Between an earthed motor drive and the shaft of a vacuum capacitor, a link must pass 0.4 N m in both directions while it holds off about 9 kV peak at 13.56 MHz. Each shaft runs in its own bearings, so small errors of alignment must be taken up. Both ends are 11.95 mm in diameter. With the drive's end face as zero, its 3.1 mm cross hole is at -6 mm; the capacitor's shaft begins at +20 mm and has its cross hole at +26 mm. Gear teeth at -16 mm and the capacitor's nose at +34 mm limit the length. The air around is warm, and 800 are needed a year.

PTFE insulates well and heats little in an RF field, so the link is a single turned piece of it, 24 mm in diameter and 44 mm long. One 12 mm bore, made in one chucking, lines up both sockets. Each shaft enters 12 mm, and 20 mm stays open between the metal ends.

Four slits, 1.5 mm wide, are milled to the axis from four sides at 90 degree steps. They let the middle bend either way, where a solid tube would load the bearings.

PTFE creeps, so friction clamping would not last. An M3 bolt crosses each shaft instead. It bears on 4 mm of wall at each side: 0.4 N m at an 8 mm radius is 25 N a side, or about 2 MPa. Flats of 9 mm diameter, 10 mm from the axis, seat the head and nut. Wind-up under torque is to be tested.

The part in CadQuery (millimetres):

```python
"""Coupling. z = 0 is its end on the motor side, at -12 mm from the drive's end face; z points to the capacitor."""

import cadquery as cq

DRIVE_D = 12
COUPLING_D, COUPLING_L, SOCKET, BOLT_HOLE, BOLT_SEAT, SPOT_FACE = 24, 44, 12, 3.1, 10, 9
SLIT, SLITS = 1.5, {28: 0, 24: 180, 20: 90, 16: 270}  # height and side
COUPLING_BOLTS = (SOCKET / 2, COUPLING_L - SOCKET / 2)

coupling = (
    cq.Workplane("XY")
    .circle(COUPLING_D / 2)
    .circle(DRIVE_D / 2)
    .extrude(COUPLING_L)
)

slit = cq.Workplane("XY").box(COUPLING_D, 2 * COUPLING_D, SLIT, centered=(False, True, True))
for z, side in SLITS.items():
    coupling = coupling.cut(slit.rotate((0, 0, 0), (0, 0, 1), side).translate((0, 0, z)))

bolt_points = [(0, z) for z in COUPLING_BOLTS]
bolt_holes = (
    cq.Workplane("YZ")
    .pushPoints(bolt_points)
    .circle(BOLT_HOLE / 2)
    .extrude(COUPLING_D, both=True)
)
spot_faces = (
    cq.Workplane("YZ")
    .workplane(offset=BOLT_SEAT)
    .pushPoints(bolt_points)
    .circle(SPOT_FACE / 2)
    .extrude(COUPLING_D - BOLT_SEAT)
    .mirror("YZ", union=True)
)

result = coupling.cut(bolt_holes).cut(spot_faces)
```
